- Job: the top plate of a tracked robot chassis. It joins four track units and carries the customer's equipment.
- Datum: centre of the plate, x lengthways, y across.
- Each track unit has a flange under the plate, 2.5 mm thick, which covers all beyond x = ±57 and y = ±81.5. It is held by M4 screws at x = ±70 and ±100, y = ±91. A 3.8 mm setting pin passes through at x = ±140, y = ±91.
- The tracks' inner edges are at y = ±110 and rise above the plate's underside.
- Motor leads arrive underneath near x = ±120, y = ±12. Their plugs, 7.3 x 5 mm in section, must pass up through the plate.
- Customers use M3 screws and need a flat area of at least 250 x 150 mm.
- Load: 12 kg. At worst the chassis rests only on wheels at x = ±277.
- Dry, dusty use; 1,000 a year.

The case that sizes the plate is the chassis resting on its ends. Half the payload, 59 N, acts 207 mm beyond the first screw row and bends the plate with 12.2 N m. My slots and holes leave about 99 mm of section there. At 3 mm thick that gives 82 MPa, and more close to the screws, where the moment enters. At 2 mm it would be 185 MPa before any local peak.

The plate stays flat, so I can use 6061-T6, which is strong but bends poorly. It is laser-cut and anodised, and the hole pattern needs no tooling.

I make it 300 x 200 mm, which keeps its edges 10 mm inside the tracks. The unit screws get 4.3 mm holes and the setting pins 4 mm. Three 14 mm holes on the centre line, at x = 0 and ±88, pass the plugs. Slots and spare holes 4 mm wide take M3 screws with room to shift a board. The outer row of eight holes lies at y = ±77.5, where a nut 6.35 mm across corners reaches y = 81.2 even with its screw pushed outward, and clears the flange at 81.5. At y = ±79.5 a nut 5.5 mm across flats would reach 81.75 even with its screw pushed inward, and foul it. The corner slots have their centres at y = ±68, so a screw at their outer end sits at y = 77.2 and they can be used over their whole length; 10.5 mm further out, the flange would block their outer half. The corners are clipped by 7 mm.

The model, in build123d:

```python
"""Deck."""

from build123d import *

DECK_T = 3
M4_CLOSE = 4.3
DECK_L = 300
DECK_W = 200
DECK_CORNER = 7
DECK_HOLE = 4                               # spare holes, and the width of the slots
CABLE_HOLE, CABLE_HOLE_X = 14, 88
BOLT_X, BOLT_Y = (70, 100), 91              # two M4 screws a unit
END_X, END_SLOT = 140, 110
CORNER_SLOT_AT, CORNER_SLOT = (124, 68), 30 # clear of the units' flanges over its whole length
CROSS_SLOT_Y, CROSS_SLOT = 53, 38
ROW_Y = (55.5, 67.5, 77.5)                  # the last leaves room for an M3 nut beside the flanges
SPARE_HOLES = [(0, 15.5), (0, ROW_Y[0]), (-BOLT_X[0], 13.5), (-BOLT_X[0], 35.5), (-105.5, 13.5), (-127.5, 35.5),
               (BOLT_X[0], 16.5), (109, 16.5), (END_X, BOLT_Y), (-END_X, BOLT_Y),
               *[(-x, y) for x in BOLT_X for y in ROW_Y], *[(x, ROW_Y[-1]) for x in BOLT_X]]    # each on both sides
UNITS = [(-1, -1), (-1, 1), (1, -1), (1, 1)]            # (end, side); the front is toward -x


def deck_sketch():
    with BuildSketch(mode=Mode.PRIVATE) as sketch:
        Rectangle(DECK_L, DECK_W)
        chamfer(sketch.vertices(), DECK_CORNER)
        with GridLocations(CABLE_HOLE_X, 0, 3, 1):
            Circle(CABLE_HOLE / 2, mode=Mode.SUBTRACT)
        with Locations(*[(end * x, side * BOLT_Y) for end, side in UNITS for x in BOLT_X]):
            Circle(M4_CLOSE / 2, mode=Mode.SUBTRACT)
        with Locations(*[(x, side * y) for x, y in SPARE_HOLES for side in (1, -1)]):
            Circle(DECK_HOLE / 2, mode=Mode.SUBTRACT)
        with GridLocations(2 * END_X, 0, 2, 1):
            SlotOverall(END_SLOT, DECK_HOLE, rotation=90, mode=Mode.SUBTRACT)
        with Locations(*[(x, side * CROSS_SLOT_Y) for x in BOLT_X for side in (1, -1)]):
            SlotOverall(CROSS_SLOT, DECK_HOLE, rotation=90, mode=Mode.SUBTRACT)
        for end in (1, -1):
            for side in (1, -1):
                with Locations((end * CORNER_SLOT_AT[0], side * CORNER_SLOT_AT[1])):
                    SlotOverall(CORNER_SLOT, DECK_HOLE, rotation=-45 * end * side, mode=Mode.SUBTRACT)
    return sketch.sketch


with BuildPart() as deck:
    extrude(deck_sketch(), DECK_T)

result = deck.part
```
